Where a robot's lower arm swings at the shoulder, a 30 mm cable bundle passes close to the arm's round foot. This guard gives it a smooth face to slide on. Datum: the swing axis on that face, x forward and z up with the arm upright; angles from x.
- The face is flat and Ø422.
- M6 threads at R196, at −15°, −75° and −135°.
- Open Ø8.5 holes to be covered at R196, at −30°, −60°, −90° and −120°.
- An oil plug with an Ø21 head sits on the axis and must stay reachable.
- A spring rod's eye moves round a pin at x −150, z −7. Keep 70 mm away from its centre.
- The bundle's near side runs 17 mm off the face. Guard and screw heads may take 12 of that.
- Oil mist and dust; 800 a year.

The holes to be covered all lie below the axis, so the guard is a flat, roughly half-round plate for the lower half of the face. Mild steel 3 mm thick is enough, since the iron behind supports it everywhere. With M6 socket heads it stands 9 mm high, which leaves the cables 8 mm.

The outer edge follows a radius of about 210 mm, just inside the rim of the face, so no step sticks out. The top edge runs straight at z −16, some 5 mm below the oil plug's head. Toward the rear the outline steps down round the spring rod's pin and stays about 75 mm from its centre.

The plate is laser cut and painted. The screw holes are 7.6 mm, so it fits in spite of paint and of threads a little out of place. Corners rounded in outline alone would leave the cut edges square, and a sleeve that rubs across them can be cut. So the edge on the cables' side has a 1 mm radius all round, ground before painting.

CAD program (OpenSCAD, mm):

```openscad
// Cable guard, drawn lying flat: x is the brief's x, y is the brief's z, and z points from the foot's face (z = 0) toward the cables.

$fn = 96;
eps = 0.01;
ARC_STEPS = 20;  // facets round each corner of the outline
EDGE_STEPS = 8;  // facets round the ground edge

CLEAR_6 = 6.6;

function polar(radius, angle) = radius * [cos(angle), sin(angle)];
function unit(v) = v / norm(v);

SHEET = 3;
EDGE = 1;
GUARD_SCREWS = [for (a = [-15, -75, -135]) polar(196, a)];
SCREW_HOLE = CLEAR_6 + 1;

// clockwise corners: [x, y, radius]
OUTLINE = [
    [210, -16, 4],
    for (a = [-20:-20:-140]) [each polar(213, a), 190],
    [each polar(210, -153), 4],
    [-84, -84, 20],
    [-74, -16, 4]
];

// The arc round one corner, on the outline moved inward by inset.
function corner(before, here, after, inset) =
    let (
        at = [here[0], here[1]],
        radius = here[2],
        back = unit([before[0], before[1]] - at),
        on = unit([after[0], after[1]] - at),
        half = acos(back * on) / 2,
        inward = unit(back + on),
        centre = at + inward * radius / sin(half),
        turn = sign(back[0] * on[1] - back[1] * on[0]),  // 1 at an outer corner, -1 at an inner one
        middle = atan2(-inward[1], -inward[0]),
        sweep = 180 - 2 * half
    )
    [for (i = [0:ARC_STEPS])
        centre + polar(radius - turn * inset, middle + turn * sweep * (0.5 - i / ARC_STEPS))];

// The path round the corners, moved inward by inset.
function rounded(points, inset = 0) =
    let (n = len(points))
    [for (i = [0:n - 1])
        each corner(points[(i + n - 1) % n], points[i], points[(i + 1) % n], inset)];

// An outline extruded upward, with its top edge rounded.
module slab(outline, thick, edge) {
    levels = [
        [0, 0],
        for (i = [0:EDGE_STEPS])
            let (a = 90 * i / EDGE_STEPS)
            [edge * (1 - cos(a)), thick - edge + edge * sin(a)]
    ];
    n = len(outline) * (ARC_STEPS + 1);
    top = len(levels) - 1;

    polyhedron(
        points = [for (level = levels) for (p = rounded(outline, level[0])) [p[0], p[1], level[1]]],
        faces = [
            [for (i = [n - 1:-1:0]) i],
            [for (i = [0:n - 1]) top * n + i],
            for (k = [0:top - 1]) for (i = [0:n - 1])
                let (
                    j = (i + 1) % n,
                    a = k * n + i,
                    b = k * n + j,
                    c = b + n,
                    d = a + n
                )
                each [[a, b, c], [a, c, d]]
        ],
        convexity = 4
    );
}

difference() {
    slab(OUTLINE, SHEET, EDGE);  // ground round on the cables' side, so that it can't cut a sleeve
    for (at = GUARD_SCREWS)
        translate([at[0], at[1], -eps])
            cylinder(d = SCREW_HOLE, h = SHEET + 2 * eps);
}
```
